A litter robot pulls five sprung tines, and this cross-beam holds them.

Datum: the pivot of the beam's two arms, at the robot's middle; x sideways, y rearward, z up.

- Arms: each ends in a foot whose rear face is at y = 105, covering |x| = 128 to 174 and z = 1 to 31, with M5 holes at |x| = 139 and 163, z = 16.
- Tines: each has a wire eye for one M5 screw, normally at x = 0, ±140 and ±222, z = 43. Growers must be able to set all five 15 or 30 mm deeper.
- Each tine pulls with up to 18 N, 139 mm below its screw. Its coil stands from y = 127 to 143 and reaches up to z = 51.
- A cover rests on top. Its four M5 studs are at x = ±70 and ±180, y = 124, with their bases' undersides at z = 54.2.
- Wet litter and ammonia. The workshop's tumbler takes 300 mm at most.
- 150 a year.

The beam needs a flat front for the arms, a flat top for the cover and stiffness against twist. A folded channel of 1.5 mm 304 gives all three and needs no coat.

The web is 55 mm high. A 31 mm flange at the top carries the cover's studs and reaches over the front half of the coils. An 11 mm lip stiffens the lower edge and stays in front of them. The ends turn back 24 mm as ears.

One tine gives 18 N × 139 mm = 2.5 N m of twist. Shared by both sides, that turns the middle of this open section about 1 degree, which is acceptable for a rake.

Two lower rows of holes, at z = 28 and 13, set the tines deeper. There the second and fourth move to x = ±111, because the arms' feet cover ±140. A row of twelve slots runs under the flange.

The beam is 492 mm long, too long to tumble, so its cut edges are brushed.

CAD program (build123d, mm):

```python
"""Tool beam."""

from build123d import *

SIDES = (1, -1)
CLEAR = {2.5: 2.9, 3: 3.4, 4: 4.5, 5: 5.5, 6: 6.6}  # ISO 273 medium clearance holes
EDGE_BREAK = 0.25  # brushed onto the cut edges of sheet pieces that are too long to tumble
TINE_XS = (-222, -140, 0, 140, 222)
COVER_WALL = 2.6
COVER_TOP = 58
COVER_STUDS = [(x, 124) for x in (-180, -70, 70, 180)]
STUD_BASE_T = 1.2
BEAM_T, BEAM_HALF, BEAM_Y, BEAM_LOW, BEAM_FLANGE, BEAM_LIP = 1.5, 246, 105, -1, 31, 11
BEAM_TOP = COVER_TOP - COVER_WALL - STUD_BASE_T
BEAM_EAR, BEAM_EAR_ZS = 24, (8, 44)  # the beam's ends are turned back
BEAM_SLOT, BEAM_SLOT_Z, BEAM_SLOT_XS = (11, 1.5), 45.5, [s * 28 * k for s in SIDES for k in (1, 2, 3, 4, 6, 7)]
TINE_BOLT_Z, SPARE_ZS, SPARE_XS = 43, (28, 13), (TINE_XS[0], -111, 0, 111, TINE_XS[-1])  # the spare holes set all five tines deeper, the second and fourth inboard of the arms
ARM_BOLTS = [(139, 16), (163, 16)]


def rounded(corners):
    """A face within corners (u, v) or (u, v, radius)."""
    with BuildSketch() as outline:
        Polygon(*(c[:2] for c in corners), align=None)
        for u, v, radius in (c for c in corners if len(c) > 2 and c[2]):
            fillet(outline.vertices().sort_by_distance((u, v, 0))[0], radius)
    face = outline.face()
    return face if face.normal_at().Z > 0 else -face


def bent_section(line, thickness, radius=None):
    """The section of bent sheet: its metal lies left of the line; the inside radius is one thickness, unless it is given."""
    inner = radius or thickness
    ways = [(Vector(b) - Vector(a)).normalized() for a, b in zip(line, line[1:])]
    near, far = [], []
    for point, before, after in zip(line, ways[:1] + ways, ways + ways[-1:]):
        across = Vector(0, 0, 1).cross(before + after) * (thickness / (1 + before.dot(after)))
        turn = before.cross(after).Z
        radii = (0, 0) if abs(turn) < 1e-9 else (inner + thickness, inner) if turn > 0 else (inner, inner + thickness)
        near.append((*point, radii[0]))
        far.append((point[0] + across.X, point[1] + across.Y, radii[1]))
    return rounded(near + far[::-1])


def cut_edges(sheet):
    """The outline of a piece of bent sheet, on both of its faces: these run on through the bends and end at the cut."""
    faces, found = sheet.faces(), []
    skins = list(faces.sort_by(SortBy.AREA)[-2:])
    for skin in skins:
        for edge in skin.outer_wire().edges():
            beside = next(face for face in faces if face != skin and edge in face.edges())
            if beside.normal_at(edge @ 0.5).dot(skin.normal_at(edge @ 0.5)) < 0.9:
                found.append(edge)
            elif beside not in skins:
                skins.append(beside)
    return found


TINE_BOLTS, BEAM_BOLTS = [(x, TINE_BOLT_Z) for x in TINE_XS], [(s * x, z) for s in SIDES for x, z in ARM_BOLTS]
brushed = True

web, (low, high) = BEAM_HALF - 2 * BEAM_T, BEAM_EAR_ZS
with BuildPart() as beam:
    ears = bent_section([(-BEAM_HALF, BEAM_Y + BEAM_EAR), (-BEAM_HALF, BEAM_Y), (BEAM_HALF, BEAM_Y), (BEAM_HALF, BEAM_Y + BEAM_EAR)], BEAM_T)
    extrude(Plane.XY.offset(low) * ears, amount=high - low)
    fillet(beam.edges().filter_by(Axis.X).group_by(Axis.Y)[-1], 8)
    section = bent_section([(BEAM_Y + BEAM_FLANGE, BEAM_TOP), (BEAM_Y, BEAM_TOP), (BEAM_Y, BEAM_LOW), (BEAM_Y + BEAM_LIP, BEAM_LOW)], BEAM_T)
    extrude(Plane.YZ * section, amount=web - BEAM_T, both=True)
    with Locations(Plane.XZ.offset(-BEAM_Y)):
        with Locations(*TINE_BOLTS, *((x, z) for x in SPARE_XS for z in SPARE_ZS), *BEAM_BOLTS):
            Hole(CLEAR[5] / 2, 2 * BEAM_T)
    with BuildSketch(Plane.XZ.offset(-BEAM_Y)):
        with Locations(*((x, BEAM_SLOT_Z) for x in BEAM_SLOT_XS)):
            SlotOverall(*BEAM_SLOT)
    extrude(amount=-BEAM_T, mode=Mode.SUBTRACT)
    with Locations(*((x, y, BEAM_TOP) for x, y in COVER_STUDS)):
        Hole(CLEAR[6] / 2, 2 * BEAM_T)
    if brushed:
        chamfer(cut_edges(beam.part), EDGE_BREAK)

result = beam.part
```
